- Front of a cabinet filter fan: lets air in, sheds water jets, and tilts out 40° with the filter for a change without tools, at 40 N or less.
- Datum: fan axis, y up; z inward from this part's face. Cabinet wall at z 7, frame's flange at z 3.
- Hinge: 2.6 mm pins at y −158.6, z 4, on two knuckles 52 mm long, centred at x ±121.
- Latch ledges: tips at x ±138.4, y 115, z 22.5, backs sloping 35°.
- Stops for the open position: tips at x ±138, faces from y −121.1, z 6.5 to y −116.7, z 11.9. Someone may lean on the top edge with 30 N.
- Filter 264 × 279 × 16 mm, front at z 19.5, pressed rearward onto a seal when shut.
- Frame: flange 314 mm wide, top edge at y 157. Box behind it at least 280 mm square inside, corners rounded 5 mm, floor at z 37.5. The seal is a rib 3.6 mm high on that floor, with outer faces at x ±129.6 as far as y ±116.
- Badge: two 2 mm pegs at x ±12, y 147.5.
- V-0. Yearly need: 20,000.

Water must run out while air goes in, so twelve slats and a sill rise inward, 18.5 mm over their depth. At 22 mm pitch each spans 21 mm. They don't overlap along the pull, and the halves of an injection mould can meet between them. The material is PC-ABS V0, the face 320 mm square and 2.5 mm thick.

Two shelves carry the filter, and two clips reach 0.3 mm behind it, so it tilts out with the cover. Fourteen short ribs back its first and last folds against the seal.

The latch barbs bite 1.5 mm on 35° slopes and ride off under a finger's pull. Leaning on the open cover is the hard case: 30 N × 319 mm over a lever of about 30 mm is 160 N on each stay. Their noses are raked 20°, so load draws them into the stops, and the cheeks are thickened there. Sockets and saddles open downward; the cover hooks on lying level.

CAD program (CadQuery, mm):

```python
"""Cover."""

from math import radians, sqrt, tan

import cadquery as cq

WALL = 2.5
DRAFT = 1
PLAY = 0.2
FACE = 320
FACE_CORNER, FACE_EDGE = 6, 0.8
RIM, RIM_Z = 2, 6.5
WINDOW_X, WINDOW_Y, BOW_R = 138, 139.5, 700
SLATS, SLAT_PITCH = 12, 22
SLAT_NOSE, SLAT_RISE, SLAT_Z = 2.5, 18.5, 19.5
SLAT_GAP, SLAT_CREST = SLAT_PITCH - SLAT_NOSE, (SLAT_RISE, SLAT_Z - 2)
SLAT_BELLY = (5.4, 12.1)  # the middle of a slat's back
CHEEK, CHEEK_TOP, SLAT_TOP = 2, WINDOW_Y + 0.6, WINDOW_Y - 2.5
HOOD_W, HOOD_Z, HOOD_LEAN = 254, 10, 8  # stiffens the top border from cheek to cheek
GROOVES, GROOVE_W, GROOVE_DEEP = 57, 1.6, 0.5
SEAM_OFFSET, SEAM_W = 2.5, 1
GUIDE_Y, GUIDE_Z = 89, 32  # the cheeks rise here to guide the filter
CLIP_X, CLIP_T, CLIP_Y, CLIP_W, CLIP_Z = 132.2, 2.4, 94, 14, 37.1  # two clips carry the filter out with the cover
LIP_X, LIP_W, LIP_Z = 130.3, 8, 35.8  # their lips lie behind its side edges
BACKERS, BACKER_PITCH, BACKER_Y, BACKER_W, BACKER_T = 7, 40, 132, 8, 1.5  # ribs that back its first and last pleats
SHELF_X, SHELF_W, SHELF_Z = 70, 24, 30  # the filter stands on two shelves
PADS = [(40, 150), (125, 150), (153, 90), (153, 0), (153, -90)]  # stops on the flange
TONGUE_X, TONGUE_T, TONGUE_W = 138.2, 2.2, 12  # latches
LATCH_Y, LATCH_Z, LATCH_W, LATCH_BITE = 115, 22.5, 4, 1.5  # their barbs
LATCH_SLOPE, LATCH_PRELOAD = tan(radians(35)), 0.05  # a pull of 20 N frees them
BARB_Z = LATCH_Z - LATCH_PRELOAD + LATCH_BITE * LATCH_SLOPE
STAY_X, STAY_Y, STAY_Z = 139.6, -131, 37  # two fins, whose noses end the cover's swing
STAY_RAKE = 20
FIN_X, FIN_OUT, FIN_Y, FIN_KNEE, FIN_END = 135.6, 137.5, -120, -109, -82.5
RAKE = tan(radians(STAY_RAKE))
FIN = [(STAY_X, STAY_Y), (FIN_OUT, STAY_Y - (STAY_X - FIN_OUT) * RAKE), (FIN_OUT, FIN_KNEE), (139.5, FIN_END), (137.7, FIN_END),
       (FIN_X, FIN_KNEE), (FIN_X, -138.5), (FIN_OUT, -138.5), (STAY_X, -135.5)]  # in plan
DOUBLER = [(135.2, -78), (127, -78), (127, -132), (135.2, -92)]  # thickens the cheek where a fin loads it
HINGE_X, HINGE_Y, HINGE_Z = 147, -158.6, 4  # low enough for the rim to swing clear of the wall
STUD_D, STUD_L, SOCKET_R, KNUCKLE = 2.6, 3, 2.7, 52  # the frame's two knuckles take the place of the cover's lower rim
SADDLES, SADDLE_W, SADDLE_PITCH = 4, 4.5, 11.5  # the cover rests on each knuckle's pin with these
SADDLE_PLANES = [cq.Workplane("YZ", origin=(HINGE_X - KNUCKLE / 2 + (k - (SADDLES - 1) / 2) * SADDLE_PITCH, HINGE_Y, HINGE_Z))
                 for k in range(SADDLES)]
SOCKETS = [(HINGE_X, 1), (HINGE_X - KNUCKLE, -1)]  # one at each end of a knuckle: x, and the way it runs
PEG_D = 2
PEG_Y = 147.5
PEG_PITCH = 24
FLANGE_Z = 3
NIB_X = 138.4


def at(z):
    return cq.Workplane("XY", origin=(0, 0, z))


def clipped_square(size, corner):
    """The corners of a square with its own corners cut off."""
    h = size / 2
    c = h - corner
    return [(h, -c), (h, c), (c, h), (-c, h), (-h, c), (-h, -c), (-c, -h), (c, -h)]


def flared(points, z, height, draft):
    """A polygon at z, run up or down by height and growing on the way."""
    near = cq.Wire.makePolygon([cq.Vector(x, y, z) for x, y in points], close=True)
    far = near.offset2D(abs(height) * tan(radians(draft)), "intersection")[0].moved(cq.Location((0, 0, height)))
    return cq.Workplane(obj=cq.Solid.makeLoft([near, far], True))


def beyond(y, z, lean):
    """All that lies above a level plane through y and z, once that is turned about x by lean."""
    plane = cq.Plane(cq.Location((0, y, z), (1, 0, 0), lean))
    return cq.Workplane(plane).rect(2 * FACE, 2 * FACE).extrude(2 * FACE)


def bowed(grow, low, high, z=0):
    """The outline of the louvre window from y = low to high, wider by grow on each side."""
    x_low, x_mid, x_high = [WINDOW_X - BOW_R + sqrt((BOW_R + grow) ** 2 - y * y) for y in (low, 0, high)]
    return (
        at(z)
        .moveTo(x_low, low)
        .threePointArc((x_mid, 0), (x_high, high))
        .lineTo(-x_high, high)
        .threePointArc((-x_mid, 0), (-x_low, low))
        .close()
    )


def bowed_body(grow, low, high, depth, lean):
    """The same as a body from the face back, drafted outward (lean 1) or inward (-1)."""
    outlines = []
    for z in (0, depth):
        more = lean * z * tan(radians(DRAFT))
        outlines.append(bowed(grow + more, low - more, high + more, z).val())
    return cq.Workplane(obj=cq.Solid.makeLoft(outlines, True))


def row(bar, pitch, count):
    """Copies of a bar, from the sill upward."""
    first, *others = [bar.val().moved(cq.Location((0, k * pitch - WINDOW_Y, 0))) for k in range(count)]
    return cq.Workplane(obj=first.fuse(*others).clean())


def along_slats(bar, within):
    """A bar across the window, at the sill and at each slat."""
    return row(bar, SLAT_PITCH, SLATS + 1).intersect(within)


def louvre_mouths():
    """The room in front of each slat."""
    mouth = (
        cq.Workplane("YZ", origin=(-FACE / 2, 0, 0))
        .moveTo(0, 0)
        .threePointArc((8, 10), SLAT_CREST)
        .lineTo(SLAT_GAP, 1)
        .lineTo(SLAT_GAP, 0)
        .close()
        .extrude(FACE)
    )
    roof = beyond(WINDOW_Y, 0, 90 + HOOD_LEAN)
    return along_slats(mouth, bowed_body(0, -FACE / 2, FACE / 2, SLAT_Z, -1).intersect(roof))


slat = (  # with its mouth still filled
    cq.Workplane("YZ", origin=(-FACE / 2, 0, 0))
    .moveTo(-SLAT_NOSE, 1)
    .threePointArc(SLAT_BELLY, (SLAT_RISE - 0.5, SLAT_Z))
    .lineTo(*SLAT_CREST)
    .lineTo(SLAT_GAP, 1)
    .lineTo(SLAT_GAP, 0)
    .lineTo(-SLAT_NOSE, 0)
    .close()
    .extrude(FACE)
)

# fittings: those of one side
fittings = flared(FIN, STAY_Z, WALL - STAY_Z, DRAFT / 2).cut(beyond(FIN_Y, STAY_Z, -40))
fittings = fittings.union(
    at(WALL).moveTo(TONGUE_X - TONGUE_T / 2, LATCH_Y).rect(TONGUE_T, TONGUE_W).extrude(LATCH_Z + 5.5 - WALL, taper=DRAFT / 2)
)
root, tip = TONGUE_X - 0.5, NIB_X + LATCH_BITE
fittings = fittings.union(
    cq.Workplane("XZ", origin=(0, LATCH_Y, 0))
    .polyline([(root, BARB_Z - (tip - root) * LATCH_SLOPE), (tip, BARB_Z), (tip, BARB_Z + 0.6), (root, LATCH_Z + 5)])
    .close()
    .extrude(LATCH_W / 2, both=True)
)
fittings = fittings.union(
    cq.Workplane("YZ", origin=(SHELF_X, -WINDOW_Y, 0))
    .polyline([(-2.2, WALL), (0.3, WALL), (-0.2, SHELF_Z), (-1.7, SHELF_Z)])
    .close()
    .extrude(SHELF_W / 2, both=True)
)
for y, wide, high in ((CLIP_Y, CLIP_W, CLIP_Z), (-GUIDE_Y - 2, CLIP_W / 2, SHELF_Z)):  # a clip, and below it a plain guide
    fittings = fittings.union(
        at(WALL).moveTo(CLIP_X + CLIP_T / 2, y).rect(CLIP_T, wide).extrude(high - WALL, taper=DRAFT / 2)
    )
fittings = fittings.union(  # the lip, and its seat on a slat's back
    at(SLAT_BELLY[1])
    .moveTo((LIP_X + CLIP_X + 1) / 2, CLIP_Y)
    .rect(CLIP_X + 1 - LIP_X, LIP_W)
    .extrude(CLIP_Z - SLAT_BELLY[1])
)
fittings = fittings.union(at(WALL).pushPoints(PADS).circle(2).extrude(FLANGE_Z - WALL))
for x, way in SOCKETS:
    fittings = fittings.union(
        cq.Workplane("YZ", origin=(x, HINGE_Y, HINGE_Z))
        .moveTo(0, -SOCKET_R)
        .lineTo(SOCKET_R, -SOCKET_R)
        .lineTo(SOCKET_R, 0)
        .threePointArc((SOCKET_R * sqrt(0.5), SOCKET_R * sqrt(0.5)), (0, SOCKET_R))
        .close()
        .extrude(way * 2 * STUD_L)
    )
seat, half = STUD_D / 2, HINGE_Z - WALL
for plane in SADDLE_PLANES:
    fittings = fittings.union(
        plane.polyline([(seat, -half), (SOCKET_R + half, -half), (SOCKET_R, 0), (SOCKET_R - 0.5, half), (seat, half)])
        .close()
        .extrude(SADDLE_W / 2, both=True)
    )

# reliefs: those of one side
reliefs = (  # a notch in the rim, in line with the barb
    at(WALL).moveTo(FACE / 2, LATCH_Y).rect(3 * RIM, LATCH_W).extrude(RIM_Z)
)
for x, way in SOCKETS:  # open below: the cover is hooked on lying level, and swung up
    reliefs = reliefs.union(
        cq.Workplane("YZ", origin=(x, HINGE_Y - 2, HINGE_Z))
        .slot2D(4 + STUD_D + PLAY, STUD_D + PLAY)
        .extrude(way * (STUD_L + PLAY))
    )
reliefs = reliefs.union(  # a window under the lip
    at(SLAT_Z).moveTo(CLIP_X, CLIP_Y).rect(3 * CLIP_T, LIP_W).extrude(LIP_Z - SLAT_Z)
)

groove = (
    cq.Workplane("YZ", origin=(-FACE / 2, 0, 0))
    .polyline([(-GROOVE_W / 2, 0), (GROOVE_W / 2, 0), (0, GROOVE_DEEP)])
    .close()
    .extrude(FACE)
)
grooves = row(groove, 2 * WINDOW_Y / (GROOVES - 1), GROOVES).cut(bowed_body(SEAM_OFFSET, -FACE / 2, FACE / 2, WALL, 0))

cover = (
    at(0)
    .polyline(clipped_square(FACE, FACE_CORNER))
    .close()
    .extrude(RIM_Z, taper=DRAFT)
    .faces("<Z")
    .edges()
    .chamfer(FACE_EDGE)
)
cover = cover.cut(flared(clipped_square(FACE - 2 * RIM, FACE_CORNER - 1), WALL, RIM_Z, DRAFT))
cover = cover.cut(  # there is no rim along hinge and drain
    at(WALL).moveTo(0, -FACE / 2).rect(2 * HINGE_X, 3 * RIM).extrude(RIM_Z)
)
cover = cover.union(bowed_body(CHEEK, -WINDOW_Y, CHEEK_TOP, GUIDE_Z, -0.5))
cover = cover.union(at(0).polyline(DOUBLER).close().extrude(GUIDE_Z, taper=DRAFT / 2))
cover = cover.cut(bowed_body(PLAY, -WINDOW_Y, CHEEK_TOP, GUIDE_Z, 0.5))
crest = (
    cq.Workplane("YZ", origin=(-FACE / 2, 0, SLAT_Z))
    .polyline([(GUIDE_Y, 0), (FACE / 2, 0), (FACE / 2, GUIDE_Z), (GUIDE_Y - GUIDE_Z / tan(radians(25)), GUIDE_Z)])
    .close()
    .extrude(FACE)
    .edges(cq.selectors.NearestToPointSelector((0, GUIDE_Y, SLAT_Z)))
    .fillet(30)
)
cover = cover.cut(crest).cut(crest.mirror("XZ"))
cover = cover.union(along_slats(slat, bowed_body(CHEEK / 2, -WINDOW_Y - 0.8, SLAT_TOP, SLAT_Z, -1)))
cover = cover.union(at(0).moveTo(0, WINDOW_Y - 0.6).rect(HOOD_W, 3).extrude(HOOD_Z, taper=DRAFT))
backer_h = SLAT_Z / 2 + 1
flare = 2 * backer_h * tan(radians(DRAFT / 2))
cover = cover.union(
    at(SLAT_Z - backer_h)
    .rarray(BACKER_PITCH, 2 * BACKER_Y, BACKERS, 2)
    .rect(BACKER_T + flare, BACKER_W + flare)
    .extrude(backer_h, taper=DRAFT / 2)
)
cover = cover.union(fittings).union(fittings.mirror("YZ"))
cover = cover.cut(louvre_mouths())
cover = cover.cut(reliefs).cut(reliefs.mirror("YZ"))
seam = (  # the seam beside the grooved borders
    bowed(SEAM_OFFSET + SEAM_W / 2, -FACE / 2, FACE / 2)
    .extrude(GROOVE_DEEP + 0.1)
    .cut(bowed(SEAM_OFFSET - SEAM_W / 2, -FACE / 2, FACE / 2).extrude(GROOVE_DEEP + 0.1))
)
cover = cover.cut(seam)
cover = cover.cut(grooves)
cover = cover.cut(
    at(0)
    .pushPoints([(-PEG_PITCH / 2, PEG_Y), (PEG_PITCH / 2, PEG_Y)])
    .circle((PEG_D + PLAY) / 2)
    .extrude(GUIDE_Z)
)

result = cover
```
